This part joins a wire to a fixed contact inside a switch deck; 800,000 a year. Datum: the clamping face and the screw's axis. "In" is away from the screw's head, "up" toward the contact.

- An M3 × 0.5 screw with a captive 7.6 × 7 mm plate clamps wires of up to 2.5 mm² at 0.5 N m. It needs more than three turns of thread.
- The contact rivet, shank 1.4 mm, grip 0.8 mm, points up. Its axis is 4.7 mm in, and its seat 4.2 mm up.
- Deck floors stand 4.1 mm to each side of the screw's axis. From each, a rib reaches to 2.6 mm from that axis, filling 2.65 to 3.9 mm up and 0 to 1.65 mm in. Below that it goes on down to 4.2 mm under the axis, filling 0.85 to 1.65 mm in. The part must hold on these ribs, without screws, and drop in sideways.
- A slot for its lower end, 0.9 mm wide, opens 3.7 mm below the axis and ends 4.9 mm below it.
- Nothing may extend more than 6.5 mm in, for air to the opposite contact.
- Current: 20 A, and 180 A for one second.

An L of 0.8 mm brass, stamped, bent and tapped in one progressive die, suits this quantity. Brass conducts, forms and takes a thread.

The upright is 7.8 mm wide and backs the clamp. The leg carries the rivet in a 1.4 mm hole. Above the upright the strip narrows to a 5 mm neck that passes between the ribs. The shoulder below and two ears, 6.8 mm across, hook round the ribs, and the upright's back rests on their lower part, so the screw's push and pull go into the deck.

Apart from the rivet's hole, which the copper shank fills, the neck is the narrowest section: 5 × 0.8 = 4 mm², or 5 A/mm². One second at 180 A heats it by about 39 K.

Strip alone would give under two turns of thread. An extruded collar adds 1 mm, for 3.6 turns. Its wall is only 0.4 mm, so tightening has to be tested. The inside bend radius is 0.65 mm, about 0.8 of the thickness, to avoid cracks.

The model, in CadQuery:

```python
"""Terminal."""

import cadquery as cq

FOLLOWER_W = 1.6
AIR = 1.5  # round the contact legs, so that no creepage path leads straight across a pole
TERMINAL_X, TERMINAL_Y, TERMINAL_TOP, TERMINAL_FOOT, TERMINAL_END = 8.6, 9.4, 13.6, 4.6, FOLLOWER_W / 2 + AIR
TERMINAL_T, TERMINAL_W, TERMINAL_BEND, SHOULDER_Y, NECK_W = 0.8, 7.8, 0.65, 12, 5
EAR_AT, EAR_L, EAR_SPAN, THREAD_COLLAR = 6.3, 1.2, 6.8, 1
CLAMP_THREAD = 3
TIP_X = 3.9
TIP_SHANK = 1.4

top, leg = TERMINAL_TOP - TERMINAL_Y, TERMINAL_X - TERMINAL_END
foot, t = TERMINAL_FOOT - TERMINAL_Y, TERMINAL_T
terminal = (
    cq.Workplane("YZ")
    .polyline([(foot, 0), (top, 0), (top, leg), (top - t, leg), (top - t, t), (foot, t)])
    .close()
    .extrude(TERMINAL_W / 2, both=True)
    .edges(cq.selectors.NearestToPointSelector((0, top, 0)))
    .fillet(TERMINAL_BEND + t)
    .edges(cq.selectors.NearestToPointSelector((0, top - t, t)))
    .fillet(TERMINAL_BEND)
)

# the leg is narrow, but for two ears that hook into the deck
shoulder = (0, SHOULDER_Y - TERMINAL_Y, 0)
ears = (
    cq.Workplane("XZ", origin=shoulder)
    .center(0, TERMINAL_X - EAR_AT)
    .rect(EAR_SPAN, EAR_L)
    .extrude(SHOULDER_Y - TERMINAL_TOP)
)
sides = (
    cq.Workplane("XZ", origin=shoulder)
    .center(0, leg / 2)
    .rarray(NECK_W + 2, 1, 2, 1)
    .rect(2, leg)
    .extrude(SHOULDER_Y - TERMINAL_TOP)
    .cut(ears)
)
terminal = terminal.cut(sides)

collar = cq.Workplane("XY").circle((CLAMP_THREAD + t) / 2).extrude(t + THREAD_COLLAR)  # extruded and tapped
result = (
    terminal.union(collar)
    .copyWorkplane(cq.Workplane("XY"))
    .circle(CLAMP_THREAD / 2)
    .cutBlind(t + THREAD_COLLAR)
    .copyWorkplane(cq.Workplane("XZ", origin=(0, top, TERMINAL_X - TIP_X)))
    .circle(TIP_SHANK / 2)
    .cutBlind(1.5 * t)
)
```
